The right armrest of a reclining garden chair also sets the back's angle, through a rack hidden in its underside. Datum: its pivot on the back, in the armrest's middle plane; forward is positive.

- Back rail: outer face 29 mm inboard.
- Pivot screw: 8 mm shoulder ending 3 mm inboard of the middle plane, then an M6 thread 12 long, held by a cross dowel 10 mm in diameter and 12 long.
- Rack: 167 × 13 mm, 25.5 deep, from 140 mm forward.
- Steel plate under it: 182 × 40 × 3 mm, from 134 mm forward, flush, with six 3.5 × 20 screws at 156, 222 and 288 mm, 14 mm either side.
- Support from the leg: 211 to 290 mm forward.
- Loads: 700 N down and 250 N up at about 344 mm; 400 N sideways at about 265 mm.
- Comfortable to bare skin in sun; outdoors all season.
- 20,000 a year.

Skin contact in the sun and six wood screws both point to teak, oiled, with the grain lengthwise. It is planed and then routed: a bar 54 mm wide, 36 thick and about 460 long, its front end dipping gently and its long edges rounded to R6. The dip reaches 7 mm below the underside, so the blank must be at least 44 mm thick.

From below, a 3 mm recess takes the plate and a groove 28.5 mm deep takes the rack, both with 0.5 mm of play. That leaves 7.5 mm of teak above the rack, and above the cross dowel's hole at the rear only 5.5 mm; these are the places to load-test. Along the grain there is ample strength: 700 N acting 133 mm ahead of the support is 93 Nm, about 13 MPa.

The width follows from the screws. Their 2.5 mm pilots stand 13 mm from the side faces, more than three screw diameters, so the wood should not split.

At the rear, an 8.2 mm hole from the inner face takes the screw's shoulder and a 7 mm one its thread. A 10.2 mm hole from below lets the cross dowel in.

The model, in CadQuery:

```python
"""Right armrest."""

import cadquery as cq

ARM_W, ARM_UNDER, ARM_EDGE = 54, -16, 6
ARM_OUTLINE = [(-15, -14, 7), (60, ARM_UNDER, 500), (385, ARM_UNDER, 250), (444, -25, 11), (444, 6, 21), (380, 20, 200), (120, 20, 1000), (-20, 10.5, 7)]
RACK_X = (140, 307)
RACK_W = 13
RACK_H = 25.5
GROOVE_PLAY = 0.5
PLATE_X = (134, 316)
PLATE_W = 40
PLATE_T = 3
PLATE_R = 6
PLATE_SCREWS = [(x, z) for x in (156, 222, 288) for z in (-14, 14)]
PLAY = 0.2
ARM_SCREW = {"head": (13, 5), "shoulder": (8, 52), "thread": (6, 12), "pitch": 1, "socket": (4, 3), "relief": (4.6, 1.5)}  # seats on the cross dowel's spot face
DOWEL_D = 10
DOWEL_L = 12
SCREW_PILOT = 2.5
PLATE_SCREW_L = 20
ARM_PIN_D = ARM_SCREW["shoulder"][0]


def rounded(corners):
    points = [(x, y) for x, y, r in corners]
    shape = cq.Sketch().polygon(points + points[:1])
    for x, y, r in corners:
        shape = shape.reset().vertices(cq.selectors.NearestToPointSelector((x, y, 0))).fillet(r)
    return shape.reset()


RACK_GROOVES = ((PLATE_X, PLATE_W, PLATE_R, PLATE_T), (RACK_X, RACK_W, RACK_W / 2, PLATE_T + RACK_H))  # length, width, radius, depth
PILOT_L = PLATE_SCREW_L + 1


def groove_outline(x, wide, r):
    return cq.Sketch().rect(x[1] - x[0] + GROOVE_PLAY, wide + GROOVE_PLAY).vertices().fillet(r).reset()


arm = (
    cq.Workplane("XY", origin=(0, 0, -ARM_W / 2))
    .placeSketch(rounded(ARM_OUTLINE))
    .extrude(ARM_W)
    .faces("|Z")
    .edges()
    .fillet(ARM_EDGE)
)
for x, wide, r, depth in RACK_GROOVES:
    groove = (
        cq.Workplane("XZ", origin=(sum(x) / 2, ARM_UNDER + depth, 0))
        .placeSketch(groove_outline(x, wide, r))
        .extrude(2 * depth)
    )
    arm = arm.cut(groove)

under = cq.Workplane("XZ", origin=(0, ARM_UNDER, 0))
pilots = under.pushPoints(PLATE_SCREWS).circle(SCREW_PILOT / 2).extrude(-PILOT_L)

# for the arm screw's shoulder and thread, and from below for its cross dowel
size, long = ARM_SCREW["thread"]
inner = cq.Workplane("XY", origin=(0, 0, -ARM_W / 2))
dowel_hole = under.circle((DOWEL_D + PLAY) / 2).extrude(-(DOWEL_L / 2 - ARM_UNDER))
shoulder_hole = inner.circle((ARM_PIN_D + PLAY) / 2).extrude(ARM_W / 2)
thread_hole = inner.circle((size + 1) / 2).extrude(ARM_W / 2 + long)

result = arm.cut(pilots).cut(dowel_hole).cut(shoulder_hole).cut(thread_hole)
```
